A clamp knob travels along a slot in a camera housing. I want a part under the knob that keeps the slot shut, spreads the clamping force and limits the travel to 8 mm either way.

Take the knob's stem in mid-travel as datum, in mm. The slot is 40 long and 10 high, with round ends, centred on the datum, through a wall 7 thick. The stem is M6, and its shoulder is 14 across. It pulls with about 290 N into a slide behind the wall.

The wall's flat face reaches 60 forward and 52 back from the datum, 20.7 up and 11.8 down. Your part moves with the knob and should stay on that face at both ends of travel. It sees fingers and isopropanol in cleanroom air. We need 60 a year.

Travel is set by a tongue on the back: 24 mm long in the 40 mm slot, so it meets the ends after 8 mm either way. It is 9.7 mm high, 0.3 under the slot, which stops the cover turning with the knob. At 3 mm deep it stays well inside the 7 mm wall.

The outer strap is 81 x 22 mm with round ends, and 6 mm thick. It reaches 29 mm behind the stem. The slot's end comes to 28 mm from the stem at full forward travel, so it stays shut by 1 mm. The front reaches 52 mm. At 22 mm high the strap keeps inside the 11.8 mm below the stem.

Under the knob's shoulder, 290 N on about 120 mm² is 2.4 MPa, light work for nylon. So I mill it from cast PA6, with a 6.6 mm hole for the stem and the outer edge rounded by 2 mm for fingers.

The model, in build123d:

```python
"""Slot cover."""

from build123d import *

TONGUE = (24, 10)
KNOB_U = -7
STRAP_U, STRAP_H, STRAP_T = (-59, 22), 22, 6
CLEAR = {2: 2.4, 2.5: 2.9, 3: 3.4, 4: 4.5, 6: 6.6}
UP = (Align.CENTER, Align.CENTER, Align.MIN)
CUT = Mode.SUBTRACT


def holes(places, way, d, depth, sink=0, pointed=False):
    """Cuts holes from the places along a direction, countersunk at 90 degrees to the diameter sink; a pointed one ends in the drill's cone."""
    with Locations(*[Plane(place, z_dir=way) for place in places]):
        Cylinder(d / 2, depth, align=UP, mode=CUT)
        if sink:
            Cone(sink / 2, d / 2, (sink - d) / 2, align=UP, mode=CUT)
        if pointed:
            with Locations((0, 0, depth)):
                Cone(d / 2, 0, 0.3 * d, align=UP, mode=CUT)


Z = Vector(0, 0, 1)

with BuildPart() as cover:
    with BuildSketch():
        with Locations((sum(STRAP_U) / 2 - KNOB_U, 0)):
            SlotOverall(STRAP_U[1] - STRAP_U[0], STRAP_H)
    extrude(amount=STRAP_T)
    fillet(cover.faces().sort_by(Axis.Z)[-1].edges(), 2)
    with BuildSketch():  # tongue
        SlotOverall(TONGUE[0], TONGUE[1] - 0.3)
    extrude(amount=-3)
    holes([(0, 0, STRAP_T)], -Z, CLEAR[6], STRAP_T + 3)

result = cover.part
```
